Design the tub under a box of 96 pipette tips; 300,000 a year. Datum: bench z = 0, box centre, front at -y.

- Tip points hang at z 6.4, on a 99 x 63 mm grid.
- The tip tray is 124.6 x 85.1 mm, top at z 80. Its 89 mm runners stand at z 71.7, y ±41.3 to ±41.9; from y ±39.1 out to them, its ribs' undersides are at z 73.9. Barbs 6 mm wide at both ends reach x 63.15, tops at z 79.6.
- The lid's rim lands at z 78.5, 128 x 88.5 mm inside up to a step inward at z 81.3, 130.1 x 90.6 outside.
- It turns about y 47, z 77 on two fork pairs, 17.5 mm wide, slots 3.2, at x ±36. Open at 117°, the forks' backs need support at y 51.9, z 70.
- The 17 mm latch window hooks at y -46.95, z 75.05.

One long side carries up to 350 N. Autoclaved at 121 °C.

350 N comes down on one long wall, so the wall needs a ledge with a panel under it. I recess each wall by 2.5 mm between corner posts; the recess's top is the ledge. Panels are 1.5 mm thick, other walls 1.2. The runner lands about 1 mm outside the panel's middle and pushes the wall out, so a kerb 2 mm high stands 0.35 mm inside the runner and stops that.

PP bears 121 °C, and this volume pays for an injection mould. The recesses open downward and the walls have 2.5 degrees of draft, so the tub leaves the mould. Only the two eyes for the barbs, 7 x 1.6 mm, need slides.

Behind the rear wall, cheeks carry two 3 mm pins and two 2.5 mm stop bars. The front catch has a bead reaching 0.3 mm below the latch window's edge. The floor sits 1.2 mm above the bench, with the gate in a dimple, so the gate mark can't rock the box.

The model, in CadQuery:

```python
"""Base."""

from math import cos, radians, sin, tan
import cadquery as cq

WALL = 1.2
BOX_L, BOX_W, CORNER, BOX_DRAFT = 127.5, 88, 3, 2.5
FLANGE, FLANGE_Z, SEAT_Z, RIM_Z = 1.3, 77, 78.5, 80  # the lid lands on the flange, round the lip
FRONT = -BOX_W / 2 - FLANGE
LIP_R, LIP_LEAD = 0.5, 0.5  # they lead the lid's rim on and the deck in
FOOT, FLOOR_R = 1.2, 0.6
DIMPLE_D, DIMPLE_H = 2, 0.5  # the gate lies in a dimple under the floor
FOOT_X, FOOT_Y = 57.5, 37.5  # inner corner of the L-shaped feet
PANEL = 1.5  # the recessed walls, which carry the deck, and the floor
RECESS, RECESS_Z, RECESS_R, RECESS_L, RECESS_W = 2.5, 70.5, 5, 103, 65
LEDGE_Z = RECESS_Z + WALL  # inside, over the recesses
KERB_H, KERB_T = 2, (1.2, 0.8)  # on the long ledges, inside the deck's runners, so that the walls can't spread
RIB_XS, RIB_YS, RIB_Z = (-39, -19.5, 19.5, 39), (-9.5, 9.5), 45
RIB_FOOT, RIB_TOP = (1.4, 3.5), (0.7, 3)
KEEPER_W, KEEPER_Z = 20, 81.1  # the lip rises beside each of the deck's tabs
EYE_W, EYE_H = 7, 1.6  # an eye in it takes the tab's barb; the shut lid's rim covers it
HINGE_Y, HINGE_Z, OPEN = 47, FLANGE_Z, 117
HINGE_XS, PIN_D, PIN_L, CHEEK, CHEEK_H, CHEEK_RIM = (-36, 36), 3, 18, 2, 6.4, 0.4  # two pins between cheeks
FORK_OUT = 4
STOP_D, STOP_ARM = 2.5, 7.5  # the open lid's forks lie on a bar between the cheeks
STOP_Y = HINGE_Y + (FORK_OUT + STOP_D / 2) * cos(radians(OPEN)) + STOP_ARM * sin(radians(OPEN))
STOP_Z = HINGE_Z - (FORK_OUT + STOP_D / 2) * sin(radians(OPEN)) + STOP_ARM * cos(radians(OPEN))
RUNNER_L = 89
WINDOW_L = 5
FILM_L = 2
FILM_Z = 0.75
PIVOT_Y, PIVOT_Z = FRONT - FILM_L / 2, FILM_Z - 0.2  # the flap of the lid's latch folds down on film hinges; they bend in an arc, which takes it round this line
CATCH_W, CATCH_OUT, CATCH_H, CATCH_CORE = 4, 3, 2.7, 1.5
EDGE_Y, EDGE_Z = PIVOT_Y - WALL + PIVOT_Z, SEAT_Z + PIVOT_Z - WINDOW_L + FILM_L / 2  # outer edge of the folded flap's window
BEAD = 0.3  # under the catch; that edge snaps behind it
ENDS = (0, 180)


def lean(height, angle=1):
    return height * tan(radians(angle))


def outline(z0, z1, inset=0):
    """The box's plan at its rim, as a plate from z0 up to z1."""
    return (
        cq.Workplane("XY", origin=(0, 0, z0))
        .rect(BOX_L - 2 * inset, BOX_W - 2 * inset)
        .extrude(z1 - z0)
        .edges("|Z")
        .fillet(CORNER - inset)
    )


def tapered(inset, z0, z1, draft, radius):
    """The box's plan at z0, drawn in by the draft on its way to z1."""
    sections = [
        cq.Sketch()
        .rect(BOX_L - 2 * back, BOX_W - 2 * back)
        .vertices()
        .fillet(radius)
        .moved(cq.Location((0, 0, z)))
        for z, back in ((z0, inset), (z1, inset + lean(abs(z1 - z0), draft)))
    ]
    return cq.Workplane("XY").placeSketch(*sections).loft(ruled=True)


def fin(root, end, root_size, end_size):
    """A tapering rib between two level rectangles."""
    return (
        cq.Workplane("XY", origin=root)
        .rect(*root_size)
        .workplane(offset=end[2] - root[2])
        .center(end[0] - root[0], end[1] - root[1])
        .rect(*end_size)
        .loft(ruled=True)
    )


def tub(wall=0, panel=0):
    """The base below its flange, or the room inside those walls: four corner posts with an arched recess between each two."""
    floor = FOOT + panel
    body = tapered(wall, FLANGE_Z, floor if wall else 0, BOX_DRAFT, CORNER - wall)
    body = body.cut(cq.Workplane("XY").box(2 * (FOOT_X - panel), 2 * (FOOT_Y - panel), 3 * FLANGE_Z))
    height = RECESS_Z + wall
    for plane, span in (("XZ", RECESS_L), ("YZ", RECESS_W)):
        arch = cq.Sketch().trapezoid(span + 2 * wall, height, 89).vertices(">Y").fillet(RECESS_R + wall)
        body = body.cut(
            cq.Workplane(plane, origin=(0, 0, height / 2))
            .workplane(offset=-BOX_L)
            .placeSketch(arch)
            .extrude(2 * BOX_L)
        )
    body = body.union(tapered(RECESS + panel, FLANGE_Z, floor, BOX_DRAFT, 1))
    return body.edges("<Z").fillet(FLOOR_R)


base = tub().cut(tub(WALL, PANEL))
base = base.cut(cq.Workplane(obj=cq.Solid.makeCone(DIMPLE_D / 2, 0.15, DIMPLE_H, cq.Vector(0, 0, FOOT))))

# Lip, and the flange, which is notched for the hinges
lip = outline(FLANGE_Z, RIM_Z).faces(">Z").edges().fillet(LIP_R).cut(outline(FLANGE_Z, RIM_Z, WALL))
lip = lip.newObject(lip.faces(">Z").val().innerWires()[0].Edges()).chamfer(LIP_LEAD)
notches = (
    cq.Workplane("XY", origin=(0, BOX_W / 2 + FLANGE / 2, FLANGE_Z))
    .pushPoints([(x, 0) for x in HINGE_XS])
    .rect(PIN_L + 2 * CHEEK, FLANGE)
    .extrude(SEAT_Z - FLANGE_Z)
)
flange = outline(FLANGE_Z, SEAT_Z, -FLANGE).cut(outline(FLANGE_Z, SEAT_Z)).cut(notches)
base = base.union(lip).union(flange)

# Ribs inside the walls
for turn, places, half in ((0, RIB_XS, BOX_W / 2), (90, RIB_YS, BOX_L / 2)):
    low, high = [half - RECESS - PANEL - lean(FLANGE_Z - z, BOX_DRAFT) + 0.2 for z in (FOOT + WALL, RIB_Z)]
    for x in places:
        rib = fin((x, low - RIB_FOOT[1] / 2, FOOT + WALL), (x, high - RIB_TOP[1] / 2, RIB_Z), RIB_FOOT, RIB_TOP)
        for end in ENDS:
            base = base.union(rib.rotate((0, 0, 0), (0, 0, 1), turn + end))

# Kerbs along the edges of the long ledges
y = BOX_W / 2 - RECESS - PANEL - lean(FLANGE_Z - LEDGE_Z, BOX_DRAFT) + KERB_T[0] / 2
kerb = fin((0, y, LEDGE_Z), (0, y, LEDGE_Z + KERB_H), (RUNNER_L, KERB_T[0]), (RUNNER_L - KERB_H, KERB_T[1]))
for end in ENDS:
    base = base.union(kerb.rotate((0, 0, 0), (0, 0, 1), end))

# Keepers for the deck's barbs, with a lead-in on top
x, end = BOX_L / 2 - WALL, BOX_L / 2
keeper = (
    cq.Workplane("XZ", origin=(0, KEEPER_W / 2, 0))
    .polyline([(x, SEAT_Z), (end, SEAT_Z), (end, KEEPER_Z - LIP_LEAD / 2), (end - LIP_LEAD / 2, KEEPER_Z),
               (x + LIP_LEAD, KEEPER_Z), (x, KEEPER_Z - LIP_LEAD)])
    .close()
    .extrude(KEEPER_W)
)
base = base.union(keeper).union(keeper.mirror("YZ"))
base = base.cut(
    cq.Workplane("XY", origin=(0, 0, SEAT_Z)).box(BOX_L, EYE_W, EYE_H, centered=(True, True, False))
)

# Catch for the latch, cored from above, with a ramp to the bead under its nose
root, nose = WALL / 2 - BOX_W / 2, FRONT - CATCH_OUT
catch = (
    cq.Workplane("YZ", origin=(-CATCH_W / 2, 0, 0))
    .polyline([(root, SEAT_Z), (nose + 0.5, SEAT_Z), (nose, SEAT_Z - 0.5), (nose, SEAT_Z - CATCH_H),
               (EDGE_Y - 0.65, EDGE_Z - BEAD + 0.1), (EDGE_Y - 0.35, EDGE_Z - BEAD),
               (EDGE_Y + 0.05, EDGE_Z + 0.1), (root, EDGE_Z + 0.1)])
    .close()
    .extrude(CATCH_W)
)
core = (
    cq.Workplane("YX", origin=(0, FRONT - CATCH_CORE / 2, SEAT_Z))
    .placeSketch(cq.Sketch().rect(CATCH_CORE, CATCH_CORE).vertices().fillet(0.4))
    .extrude(CATCH_CORE, taper=2)
)
base = base.union(catch).cut(core)

# Hinge pins and stop bars between cheeks
bars = (((HINGE_Y, HINGE_Z), PIN_D), ((STOP_Y, STOP_Z), STOP_D))
cheek_y, cheek_z = -root - 0.1, LEDGE_Z - WALL / 2
cheek = cq.Sketch()
for at, d in bars:
    cheek = cheek.arc(at, d / 2 + CHEEK_RIM, 0.0, 360.0)
cheek = cheek.segment((cheek_y, cheek_z), (cheek_y, cheek_z + CHEEK_H)).hull()
for x in HINGE_XS:
    for side in (-1, 1):
        middle = x + side * (PIN_L + CHEEK) / 2
        base = base.union(
            cq.Workplane("YZ", origin=(middle - CHEEK / 2, 0, 0)).placeSketch(cheek).extrude(CHEEK)
        )
    for at, d in bars:
        base = base.union(cq.Workplane("YZ", origin=(x - PIN_L / 2, *at)).circle(d / 2).extrude(PIN_L))

result = base
```
